Background: a two-speed robot gearbox changes speed by sliding three pins into one gear or another. This is the gear for the faster speed. It idles until the pins enter it, then turns the output shaft.

What it must suit:
- A driving pinion with 28 teeth, module 1.25, 20 degrees, 10 mm face, 43.75 mm away between axes.
- A bronze bush, 21.05 mm outside and 10.8 mm long, pressed into its middle.
- Three hardened 6 mm pins, 120 degrees apart on a 17 mm radius. They enter about 4.4 mm from one side, while gear and pins turn at different speeds.
- 42 N m with the motors stalled, in both directions.
- Open-gear grease.

Two are needed, for one machine.

Centres of 43.75 mm at module 1.25 make 70 teeth in all, so this gear has 42. At 42 N m the tooth force is 42/0.02625 = 1.6 kN, about 330 MPa at the root of a 10 mm face. That and the knocks of the pins call for hardened 42CrMo4. It is turned, slotted, hobbed and hardened, and the 21 mm bore is ground afterwards for the bush.

The pins must find their way in while turning. Six curved slots serve three pins, so an opening comes round every 60 degrees. Each slot is 7 mm wide and gives a pin 19 degrees of free travel. The price is that much backlash in the drive.

The slots leave 5.7 mm lands between them, 3 mm of metal round the bore and about 4 mm under the teeth. Each pin pushes with 42/0.017/3 = 820 N if the three share evenly.

The model, in build123d:

```python
"""High gear."""

import math
from functools import cache
from build123d import *

SIDES = {-1: "near", 1: "far"}
MODULE = 1.25
PRESSURE_ANGLE = 20.0
BACKLASH = 0.1
FACE = 10.0
HIGH_TEETH = 42
BUSH_D = 21.0
DOGS = 3
DOG_R = 17.0
DOG_SLOTS = 6
DOG_SLOT_W = 7.0
DOG_SLOT_ARC = 16.0


def toward(point, distance, angle):
    return (point[0] + distance * math.cos(math.radians(angle)), point[1] + distance * math.sin(math.radians(angle)))


def holes(places, d):
    """Takes round holes out of the sketch being drawn."""
    with Locations(*places):
        Circle(d / 2, mode=Mode.SUBTRACT)


@cache
def gear_sketch(teeth):
    """Involute teeth, one of them on +x."""
    pitch_r = MODULE * teeth / 2
    base, root, tip = pitch_r * math.cos(math.radians(PRESSURE_ANGLE)), pitch_r - 1.25 * MODULE, pitch_r + MODULE
    involute = lambda r: math.tan(a := math.acos(min(base / r, 1))) - a
    half = lambda r: math.degrees((math.pi * MODULE / 2 - BACKLASH) / (2 * pitch_r) + involute(pitch_r) - involute(r))
    start = max(base, root)
    flank = [start + (tip - start) * f for f in (0, 0.1, 0.3, 0.6, 1)]
    edges, step = [], 360 / teeth
    for k in range(teeth):
        at = lambda r, s, tooth=k: toward((0, 0), r, tooth * step + s * half(r))
        for s in SIDES:
            edges += [Edge.make_three_point_arc(*(at(r, s) for r in part)) for part in (flank[:3], flank[2:])]
            if root < base:
                edges.append(Edge.make_line(at(root, s), at(base, s)))
        edges.append(Edge.make_three_point_arc(at(tip, -1), at(tip, 0), at(tip, 1)))
        edges.append(Edge.make_three_point_arc(at(root, 1), at(root, 0, k + 0.5), at(root, -1, k + 1)))
    face = Face(Wire(edges))
    return face if face.normal_at().Z > 0 else -face


DOG_ANGLES, SLOT_ANGLES = ([360 * k / count for k in range(count)] for count in (DOGS, DOG_SLOTS))
teeth = HIGH_TEETH

with BuildPart() as part:
    with BuildSketch():
        add(gear_sketch(teeth))
        holes([(0, 0)], BUSH_D)
        for a in SLOT_ANGLES:
            with BuildLine(mode=Mode.PRIVATE) as path:
                CenterArc((0, 0), DOG_R, a - DOG_SLOT_ARC / 2, DOG_SLOT_ARC)
            SlotArc(path.edges()[0], DOG_SLOT_W, mode=Mode.SUBTRACT)
    extrude(amount=FACE)

result = part.part
```
